At each corner of a processor cooling plate, one part must keep a nut and a swinging wire from getting lost; that makes 160,000 a year. The datum is the nut's axis on the top of a 4.5 mm aluminium deck. The nut's flange is 10 across and 3.6 high, its body 8.4 across, and it must turn freely and rise 2.1. The wire is 1.2 thick, and its bends have a radius of 2.4 on the centreline. Its axle lies along y at x = -8, 0.65 above the deck, and its two legs, 12.2 apart inside, straddle the part. They must stop at 20° and 52° from upright, leaning over the nut, and stay at either stop until pushed by hand. The deck has two slots at y = ±6.5, 3.6 × 2.1 at the top and 3.3 × 1.8 at the underside. Air is dry and warm.

Snap hooks, stops and a spring detent in one small piece at this number point to moulding, and PA6 has the stretch that the hooks need.

Two clips 1 mm thick go through the slots and hook under the deck. Each bends in by about 0.4 over 4.7 of length, a strain near 3%. They narrow by 3° a side from the root, so the mould can shut along them.

The flange turns in a round room 5.7 high, which gives the 2.1 of lift. Above it the cheeks stand about 8.9 apart and overlap the flange by about 0.5 a side.

The axle lies in a 1.3 groove that is open below, and the deck closes it. The cheeks are 12.6 across outside, so the legs press on them lightly. A rib 0.5 high on each cheek must be sprung over between the two stops.

CAD program (CadQuery, mm):

```python
"""Nut holder. About the nut's axis. The wire's axle lies in the groove at -x; its legs press on the cheeks, and spring over a detent from one stop to the other."""

from math import cos, radians, tan
import cadquery as cq

Z_FACE = 4
Z_DECK = 8.5
NUT_D = 8.4
NUT_FLANGE = 10
NUT_FLANGE_H = 3.6
NUT_LIFT = 2.1
PIVOT_X, PIVOT_Z = 8, 0.65
HOLDER_W, HOLDER_H, CHEEK_H, CLIP_W, CLIP_T, CLIP_BARB = 14.6, 3, 8.5, 3.3, 1, 0.5
WIRE_D = 1.2
WIRE_R = 2.4
BAIL_W = 13.4
BAIL_LEAN = 20
SWING = 32
DETENT_H = 0.6
DETENT_FLANK = 40
DETENT_X = (-5.6, -2.4)
PLAY = 0.2  # between the clips' hooks and the underside of the deck
SHUT = 3  # lean of the edges along which a mould's halves shut on each other


def beside_leg(lean, side, z):
    """The corner, at height z, of a stop that the wire's leg lies against."""
    return (z - PIVOT_Z) * tan(radians(lean)) + side * WIRE_D / 2 / cos(radians(lean)) - PIVOT_X, z


def holder_hollows():
    """The room for the nut's flange, the axle's groove, and an arch over the bend of the wire at -y."""
    r, height, arch = NUT_FLANGE / 2 + 0.1, NUT_FLANGE_H + NUT_LIFT, 2 * WIRE_R + WIRE_D + 0.2
    groove = WIRE_D + 0.1
    axle = cq.Workplane("XZ").center(-PIVOT_X, 0)
    return (
        cq.Workplane("XY")
        .center(-PIVOT_X, 0.1 - NUT_D / 2 - HOLDER_W / 4)
        .rect(arch, HOLDER_W / 2)
        .extrude(height, taper=SHUT)
        .intersect(axle.slot2D(2 * PIVOT_Z + arch, arch, 90).extrude(HOLDER_W, combine=False))
        .union(axle.slot2D(2 * PIVOT_Z + groove, groove, 90).extrude(HOLDER_W, both=True, combine=False))
        .union(cq.Workplane(obj=cq.Solid.makeCone(r + height * tan(radians(SHUT)), r, height)))
    )


def clip_flanks(length):
    """A holder's clip narrows from its root."""
    root, tip = CLIP_W / 2, CLIP_W / 2 - length * tan(radians(SHUT))
    return [(tip, -length), (root, 0), (-root, 0), (-tip, -length)]


w, cheek, gap, leg = HOLDER_W / 2, (BAIL_W - WIRE_D) / 2 + 0.2, NUT_D / 2 + 0.2, Z_DECK - Z_FACE + PLAY
back, front, lock = -PIVOT_X - 1.8, 1.8, BAIL_LEAN + SWING
stop_x = beside_leg(lock, 1, 4.4)[0]
lock_stop = [(stop_x, HOLDER_H), (front - 0.1, HOLDER_H), (front - 0.1, 6), beside_leg(lock, 1, 6), beside_leg(lock, 1, 4.4)]
detent = [beside_leg(lock, -0.5, 1.8), beside_leg(lock, -0.5, 10), beside_leg(BAIL_LEAN, 0.5, 10)]
free_stop = [(back + 0.1, 4), beside_leg(BAIL_LEAN, -1, 4), beside_leg(BAIL_LEAN, -1, CHEEK_H), (back + 0.1, CHEEK_H)]
clip = [(-w, 0), (-w - 0.05, -leg), (-w - CLIP_BARB, -leg), (-w - CLIP_BARB, -leg - 0.3), (0.2 - w, -leg - 1.5), (CLIP_T - 0.15 - w, -leg - 1.5), (CLIP_T - w, 0)]

ridge = (
    cq.Workplane("XZ", origin=(0, 0.1 - cheek, 0))
    .polyline(detent)
    .close()
    .extrude(DETENT_H, taper=90 - DETENT_FLANK)
    .intersect(
        cq.Workplane("XY", origin=(DETENT_X[0], 0, 0))
        .box(DETENT_X[1] - DETENT_X[0], HOLDER_W, CHEEK_H, centered=(False, True, False))
    )
)
cheeks = (
    cq.Workplane("XY")
    .center((back + front) / 2, 0)
    .rect(front - back, 2 * cheek)
    .extrude(CHEEK_H, taper=0.6)
)
plate = (
    cq.Workplane("XY")
    .polyline([(stop_x, -w), (4, -w), (7, 3 - w), (7, w - 3), (4, w), (stop_x, w)])
    .close()
    .extrude(HOLDER_H)
    .edges("|Z")
    .edges("not <X")
    .fillet(1)
)
body = ridge.union(cheeks).union(plate)
for stop in (lock_stop, free_stop):
    body = body.union(cq.Workplane("XZ").polyline(stop).close().extrude(w - 0.1))

trough = (
    cq.Workplane(cq.Plane((0, 0, CHEEK_H), (1, 0, 0), (0, 0, -1)))
    .rect(30, 2 * (gap + 0.1))
    .extrude(CHEEK_H - HOLDER_H, taper=1)
)
catch = (
    cq.Workplane("YZ")
    .polyline(clip)
    .close()
    .extrude(CLIP_W / 2, both=True)
    .intersect(cq.Workplane("XZ").polyline(clip_flanks(2 * leg)).close().extrude(HOLDER_W))
)
body = body.cut(trough).cut(holder_hollows()).union(catch)

# one half, and its mirror image
half = body.intersect(cq.Workplane("XZ").box(60, 60, 30, centered=(True, True, False)))
result = half.mirror("XZ", union=True)
```
